Design the wheel that guides a rubber track at the ends of a small tracked mower. Its axis is 108 mm above the ground and the track is 26 mm thick. The track has two rows of guide horns, 22 mm high and 34.5 mm apart at the running face, and the wheel runs between them. It turns on a fixed 20 mm axle with two sealed ball bearings, 47 mm outside and 14 wide, held 14 mm apart. Track pull and weight together can load it with 3.8 kN, in mud and grit. The yearly need is 1,200.

Ground height less track thickness gives a radius of 82 mm. The rim is 32 wide, so the horns have about 1.3 mm a side: close enough to guide the track, with room to run.

I choose sand-cast ductile iron, because it gives hub, web and rim in one piece and takes knocks from stones. The mould parts in the middle of a 6 mm web, and the faces lean by 2 degrees so that the pattern draws. Six ribs brace the 7 mm rim against side loads. They stay narrower than the rim, clear of the horns.

The hub is 42 wide, which is two bearings and their gap. Its seats are turned to 46.98 mm for a press fit, and a 41 mm bore between them leaves a 3 mm shoulder for each outer ring. Tread, hub faces and bore are turned; the rest stays as cast.

CAD program (CadQuery, mm):

```python
"""Idler, drawn lying flat: its axis is Z, and the origin is in the middle of its web."""

from math import radians, tan
import cadquery as cq

SIDES = (-1, 1)  # the hub's two faces, along Z
IDLER_R = 82
RIM_W, RIM_T, WEB_T, WHEEL_HUB_R, WHEEL_RIBS, DRAFT, CAST_R = 32, 7, 6, 31, 6, 2, 3  # the rims fill the gap between the track's horns to 1.3 a side
BEARING_D = 47
BEARING_W = 14
SEAT_D = BEARING_D - 0.02
WHEEL_BORE = 41
SPACER_L = 14
WHEEL_W = 2 * BEARING_W + SPACER_L


def wheel_casting(radius):
    """Hub, web and rim with their draft, parted in the web's middle."""
    lean, hub, rim = tan(radians(DRAFT)), WHEEL_W / 2, RIM_W / 2
    inner = radius - RIM_T
    half = [(0, hub), (WHEEL_HUB_R - hub * lean, hub), (WHEEL_HUB_R, WEB_T / 2), (inner, WEB_T / 2), (inner + rim * lean, rim), (radius, rim)]
    wheel = (
        cq.Workplane("XZ")
        .polyline(half + [(x, -z) for x, z in half[::-1]])
        .close()
        .revolve(360, (0, 0, 0), (0, 1, 0))
    )
    wheel = wheel.edges("%CIRCLE").edges(cq.selectors.RadiusNthSelector(-2)).fillet(1.5)
    wheel = wheel.edges("%CIRCLE").filter(lambda e: abs(e.Center().z) < WEB_T).fillet(CAST_R)

    side = [(7, WEB_T / 2), (2.8, WEB_T / 2), (2.4, rim - 2), (-2.4, rim - 2), (-2.8, WEB_T / 2), (-7, WEB_T / 2)]
    rib = (
        cq.Workplane("YZ", origin=(WHEEL_HUB_R - 4, 0, 0))
        .polyline(side + [(-y, -z) for y, z in side])
        .close()
        .extrude(inner - WHEEL_HUB_R + 6)
    )
    rib = rib.edges("|X").filter(lambda e: abs(e.Center().z) > WEB_T).fillet(2)
    rib = rib.edges("|X").filter(lambda e: abs(e.Center().z) < WEB_T and abs(e.Center().y) < 5).fillet(CAST_R)
    for k in range(WHEEL_RIBS):
        wheel = wheel.union(rib.rotate((0, 0, 0), (0, 0, 1), k * 360 / WHEEL_RIBS))
    return wheel


bore = cq.Workplane("XY").circle(WHEEL_BORE / 2).extrude(WHEEL_W, both=True)
part = wheel_casting(IDLER_R).cut(bore)
for side in SIDES:  # 6204 seats with a lead-in
    seat = cq.Workplane("XY", origin=(0, 0, side * WHEEL_W / 2)).circle(SEAT_D / 2).extrude(-side * BEARING_W)
    part = part.cut(seat)
    part = (
        part.faces(">Z" if side > 0 else "<Z")
        .edges("%CIRCLE")
        .edges(cq.selectors.RadiusNthSelector(0))
        .chamfer(0.8)
    )

result = part
```
